This piece carries the electrics and air units in a robot's cabinet, and is filled on the bench before it goes in. 120 a year; dry and indoors.

- Two posts behind it, 220 mm apart, have M8 threads 40 and 665 mm above the deck.
- Units, width × height in mm: controller 230 × 150, lift drive 60 × 180, brake chopper 80 × 180, arm supply 280 × 180, air unit 110 × 110, ejector 190 × 70, safety controller 56 × 120. Each has four M5 screws, on its width less 20 by its height plus 14, in tabs 14 mm high above and below.
- One 490 mm DIN rail for modules 90 mm high, on two M5 screws 470 mm apart.
- One M5 earth point.
- Room: 600 wide, 740 mm high above the deck. Nuts behind can't be reached.
- The units weigh about 14 kg.

Since nuts can't be reached, every unit screws into the plate itself. At 5 mm thick it gives an M5 screw six turns of thread, which is plenty for units of 4 kg or less. Thinner sheet would need rivet nuts in 31 places.

The plate is 530 × 660 mm, laser-cut from S235, and starts 20 mm above the deck. The rail runs across the top at 600 mm. Controller, lift drive and chopper stand below it, then the arm supply beside the air and safety units, with the ejector lowest. This keeps the tabs clear of one another.

Four 9 mm holes meet the posts. Two of them are just 15 mm below the top edge, as the posts ask. The plate is zinc plated rather than painted, so the earth screw finds bare metal.

CAD program (CadQuery, mm):

```python
"""Mounting plate. Carries the electrics and the air unit"""

import cadquery as cq

CLEARANCE = {3: 3.4, 4: 4.5, 5: 5.5, 6: 6.6, 8: 9.0, 10: 11.0, 12: 13.5}
PANEL = (530, 20, 680)
PANEL_SHEET = 5
UPRIGHTS_APART = 220
UPRIGHT_SCREWS = (40, 665)
DIN_AT, DIN_LENGTH = 600, 490
TAB = 14  # of the units on the mounting plate
UNITS = {  # place, width, height, depth
    "Robot controller": ((-130, 440), 230, 150, 110), "Lift drive": ((60, 430), 60, 180, 170), "Brake chopper": ((180, 430), 80, 180, 60),
    "Arm supply": ((100, 215), 280, 180, 64), "Air unit": ((-180, 255), 110, 110, 80), "Ejector": ((-155, 110), 190, 70, 75), "Safety controller": ((-75, 255), 56, 120, 75)}


def grid(a, b, at=(0, 0)):
    """The corners of a rectangle; its two ends, if one side is 0."""
    return [(at[0] + x, at[1] + y) for x in sorted({-a / 2, a / 2}) for y in sorted({-b / 2, b / 2})]


def unit_screws(name):
    at, width, height, _ = UNITS[name]
    return grid(width - 20, height + TAB, at)


DIN_SCREWS = grid(DIN_LENGTH - 20, 0, (0, DIN_AT))
EARTH_SCREW = (235, 70)
PANEL_SCREWS = [p for y in UPRIGHT_SCREWS for p in grid(UPRIGHTS_APART, 0, (0, y))]

t, (width, foot, top) = PANEL_SHEET, PANEL
result = (
    cq.Workplane("XY")
    .center(0, (top + foot) / 2)
    .rect(width, top - foot)
    .extrude(-t)
    .edges("|Z")
    .fillet(6)
    .faces(">Z")
    .workplane(origin=(0, 0, 0))
    .pushPoints(PANEL_SCREWS)
    .hole(CLEARANCE[8])
    .pushPoints([p for name in UNITS for p in unit_screws(name)] + DIN_SCREWS + [EARTH_SCREW])
    .hole(5)
)
```
